A router's gantry runs on two profile rails, each 2980 mm long, 23 mm wide and held by M6 screws at 60 mm pitch. Each rail lies along the top of a welded box-section beam, 120 mm wide with 8 mm walls, that is neither flat nor straight enough to carry it. Design the support between them: five stand in a row under each rail at 600 mm pitch, and they hold its underside 19.5 mm above the beam. A guide block 84 mm long presses down with up to 2 kN at rest, and hard braking of the head pushes a rail sideways with up to 2.7 kN. The rail must come out straight without being aligned by gauge. We need 2000 a year.

The beam is out of line after welding, so the support has to be machined in place. I take sawn S235 flat, which welds to the beam, and mill the whole row in one pass after stress relief.

Finished, the pad is 576 mm long and 40 mm wide, which leaves 24 mm between neighbours at 600 mm pitch. Its seat is 19.5 mm high. Ten M6 holes at 60 mm pitch start 18 mm from each end, so the pitch runs on unbroken from pad to pad.

A shoulder 4 mm high begins 11.5 mm from the screw line, which is half the rail's width. The fitter pushes the rail against it and tightens the screws. If one block's length of shoulder took the whole side load, it would see 2700 / (84 × 4) = 8 MPa. The thread runs through the full 19.5 mm, more than three diameters.

The model, in build123d:

```python
"""Y rail seat."""

import math
from build123d import *

RAIL_W = 23
RAIL_PITCH = 60
SHOULDER = 4
Y_SEAT_PITCH = 600
SEAT_GAP = 24
SEAT_W = 40
Y_SEAT_T = 19.5
EAST, WEST, BACK, FRONT, UP, DOWN = (Vector(v) for v in ((1, 0, 0), (-1, 0, 0), (0, 1, 0), (0, -1, 0), (0, 0, 1), (0, 0, -1)))


def brick(x, y, z, mode=Mode.ADD):
    """A block between the limits x, y and z."""
    with Locations(tuple(sum(span) / 2 for span in (x, y, z))):
        Box(*(abs(span[1] - span[0]) for span in (x, y, z)), mode=mode)


def rod(points, way, d, length, mode=Mode.ADD):
    """Cylinders that start at the points and run along way."""
    with Locations(*[Plane(p, z_dir=way).location for p in points]):
        Cylinder(d / 2, length, align=(Align.CENTER, Align.CENTER, Align.MIN), mode=mode)


def drill(points, way, d, depth):
    rod(points, way, d, depth, Mode.SUBTRACT)


def spaced(length, pitch):
    """As many places at that pitch as fit a length, about its middle."""
    count = math.ceil(length / pitch)
    return [(k - (count - 1) / 2) * pitch for k in range(count)]


def seat(span, across, thick, datum, pitch):
    """A pad along x with a row of M6 holes on y = 0, and a shoulder from y = datum on."""
    ends = ((SEAT_GAP - span) / 2, (span - SEAT_GAP) / 2)
    with BuildPart() as pad:
        brick(ends, across, (0, thick))
        brick(ends, (datum, across[1]), (thick, thick + SHOULDER))
        drill([(x, 0, thick) for x in spaced(span, pitch)], DOWN, 6, thick)  # the drill's run-out in the tube's wall is left off
    return pad.part


span = Y_SEAT_PITCH
thick = Y_SEAT_T

result = seat(span, (-SEAT_W / 2, SEAT_W / 2), thick, RAIL_W / 2, RAIL_PITCH)
```
